The ball bearing that locates a servo motor's shaft, 100 mm outside and 45 mm bore, sits in an iron hub and must be held against 588 N that pushes it out toward the rear. Its outer ring stands 0.2 mm proud of the hub's rear face, which is 130 mm across and has four M5 threads on a 116 mm circle at 45°; the ring's own bore is about 83 mm, and the seal and inner ring inside that must stay free. Cast resin begins 11 mm behind the bearing's rear face, and the screws' 5 mm heads have to fit before it. The bearing runs warm and dry, and 3,000 motors are built a year.

The job is to press on one ring face, so a flat plate does it: S235, 4 mm thick, laser cut and zinc plated, with no machining.

The bore is 89 mm. That covers the outer ring's face but keeps 3 mm a side from the ring's bore, so the plate cannot rub on the seal. The outside is 132 mm, which leaves 5 mm of metal beyond the 5.5 mm screw holes.

Because the ring stands 0.2 mm proud, the plate meets the bearing before the hub, and the screws' force goes into the ring. Shared by four screws, 588 N is only 147 N each, so stiffness and room set the thickness, not strength. With 5 mm heads the plate ends 9 mm behind the bearing, 2 mm short of the resin.

The model, in CadQuery:

```python
"""Bearing retainer."""

import cadquery as cq

CLEAR = {2: 2.2, 2.5: 2.7, 3: 3.4, 4: 4.5, 5: 5.5, 10: 11, 12: 13.5}
FRONT_SHOULDER_D = 89
RETAINER_D = 132
RETAINER_T = 4
RETAINER_PCD = 116

retainer = (
    cq.Workplane("XY")
    .circle(RETAINER_D / 2)
    .circle(FRONT_SHOULDER_D / 2)
    .polarArray(RETAINER_PCD / 2, 45, 360, 4)
    .circle(CLEAR[5] / 2)
    .extrude(RETAINER_T)
)

result = retainer
```
